- The shaft on which a desk robot's forearm rolls in its elbow, all the way round. The joint slips at 0.06 N m.
- Datum: the elbow's front face, x = 0, with x rearward.
- Forearm: root face at x = −2, 19.2 mm across, with an M14 × 1 thread 7.5 mm deep.
- Between the two faces: a 0.5 mm friction washer, 18 × 7.2 mm, against the elbow.
- Elbow: reamed bore 7 mm, from x = 0 to 22.
- Behind it: 0.5 mm washer; 1.5 mm washer with a 7.2 mm hole and flats 6.2 mm apart, which must turn with the shaft; coil spring, 7.6 mm inside, to be held at 5.7 mm; cap 12 mm across with an M3 × 6 screw.
- Worst load: 50 N across the arm, 125 mm in front of the elbow's face.
- 3,000 a year; hidden, dry.

The push of 50 N at 125 mm bends the shaft with 6.3 N m where it enters the elbow. At 6.94 mm diameter that is about 190 MPa. Cast aluminium would yield, so the shaft is a separate steel turning, zinc-plated.

An 18.5 mm flange, 1.5 mm thick, fills the space between the forearm's root and the friction washer, and gives the washer a smooth face. The M14 × 1 head is drawn up against this flange with 6 N m, a hundred times what the joint slips at, so rolling the arm cannot unscrew it. A relief 12.6 mm across lets the thread run out before the flange.

At the rear, two flats 6 mm apart drive the keyed washer. The shaft ends 29.7 mm behind the elbow's front face. There the cap seats on steel, and the spring is left at exactly 5.7 mm with nothing to adjust. The end is tapped M3.

CAD program (CadQuery, mm):

```python
"""Forearm shaft, along Z, which points rearward. z = 0 is the flange's rear face, at x = -0.5 from the elbow's front face."""

import cadquery as cq

LEAD_IN = 0.3  # chamfer of spigots and bores
RUNNING_PLAY = 0.06
PITCH = {2: 0.4, 3: 0.5, 5: 0.8, 14: 1}
FOREARM_SPRING_FITTED = 5.7  # 27 N
FRICTION_T = 0.5
KEYED_T = 1.5
JOURNAL_SHORT = 0.3
PIVOT_D, PIVOT_LENGTH, PIVOT_FLATS = 7, 22, 6
PIVOT_THREAD, PIVOT_SCREW = 3, 6
SHAFT_FLANGE, SHAFT_HEAD_D, SHAFT_HEAD_L = (18.5, 1.5), 14, 6  # M14 x 1, drawn against the flange with 6 N m
SHAFT_RELIEF = (12.6, 1.5)
SHAFT_CHAMFER = 0.7


def turned(profile):
    """A profile of (radius, place along the axis) turned about Z."""
    return cq.Workplane("XZ").polyline(profile).close().revolve(360, (0, 0, 0), (0, 1, 0))


journal_end = FRICTION_T + PIVOT_LENGTH - JOURNAL_SHORT
keyed_end = 2 * FRICTION_T + PIVOT_LENGTH + KEYED_T
spigot_end = keyed_end + FOREARM_SPRING_FITTED  # the spigot runs on through a coil spring to its cap


def spigot():
    """The pivot's journal and its end with two flats, along Z from its root."""
    r = (PIVOT_D - RUNNING_PLAY) / 2
    beside = (PIVOT_FLATS + PIVOT_D) / 2
    flats = (
        cq.Workplane("XY", origin=(0, 0, journal_end))
        .pushPoints([(0, -beside), (0, beside)])
        .rect(2 * PIVOT_D, PIVOT_D)
        .extrude(spigot_end - journal_end)
    )
    return turned([(0, 0), (r, 0), (r, spigot_end - LEAD_IN), (r - LEAD_IN, spigot_end), (0, spigot_end)]).cut(flats)


def spigot_thread():
    """Blind tapped hole, with the tap drill's run-on and point."""
    pitch = PITCH[PIVOT_THREAD]
    core, floor = (PIVOT_THREAD - pitch) / 2, PIVOT_SCREW + 2 * pitch
    profile = [(0, 0), (PIVOT_THREAD / 2, 0), (PIVOT_THREAD / 2, PIVOT_SCREW), (core, PIVOT_SCREW), (core, floor), (0, floor + 0.6 * core)]
    return turned([(r, spigot_end - h) for r, h in profile])


(flange_d, flange_t), (relief_d, relief_l) = SHAFT_FLANGE, SHAFT_RELIEF
head, tip = SHAFT_HEAD_D / 2, -flange_t - SHAFT_HEAD_L

result = (
    turned([(0, 0), (flange_d / 2, 0), (flange_d / 2, -flange_t), (relief_d / 2, -flange_t), (relief_d / 2, -flange_t - relief_l), (head, -flange_t - relief_l),
            (head, tip + SHAFT_CHAMFER), (head - SHAFT_CHAMFER, tip), (0, tip)])
    .union(spigot())
    .cut(spigot_thread())
)
```
